A hand lever that opens a hoist's rope grip is a 4.76 mm steel blade, and it needs an axle that turns with it through 60° in the casing. The casing's two walls, 2.66 mm thick with 14 mm holes, have their inner faces 24.3 mm either side of the blade's middle, and a return spring with a 20 mm inside diameter coils round the axle beside the blade. A pull of 150 N at the lever's knob puts at most about 425 N on the axle; it works outdoors without seals, the two walls close over it from either side, and 3,000 are needed a year.

Because the walls close over the ends, the casing itself can hold the axle. A bar with a smaller journal on each end is enough, with no clips.

The journals are 13.7 mm, loose enough to turn in holes pierced in plated sheet, and reach 1 mm past the outer faces so that the full wall bears on them. The shoulders stand 24 mm from the middle, which leaves 0.3 mm at each wall and keeps the blade central.

The body is 17.462 mm bright bar, left as drawn. It passes through the spring's coil with 2.5 mm to spare on the diameter. The blade is welded to it.

At 425 N strength is no issue, so weldable mild steel S235 does. Only the ends are turned, and the axle is zinc plated together with the lever after welding.

CAD program (FreeCAD, mm):

```python
"""Pivot pin."""

import FreeCAD as App
import Part
from FreeCAD import Vector

SHEET = 2.66
SHELL_PLAY = 0.6  # against pressed and welded faces
SHALLOW = 24.3
PIVOT_D = 17.462
PIVOT_END = 14
PIVOT_PIN = (PIVOT_D, SHALLOW - SHELL_PLAY / 2, PIVOT_END - 0.3, SHALLOW + SHEET + 1)


def shouldered(d, shoulder, pin, end):
    """A bar with a pin turned on each end."""
    bar = Part.makeCylinder(d / 2, 2 * shoulder, Vector(0, 0, -shoulder))
    pins = Part.makeCylinder(pin / 2, 2 * end, Vector(0, 0, -end))
    rims = [e for e in pins.Edges if isinstance(e.Curve, Part.Circle)]
    pins = pins.makeChamfer(0.5, rims)
    return bar.fuse(pins).removeSplitter()


result = shouldered(*PIVOT_PIN)
Part.show(result)
```
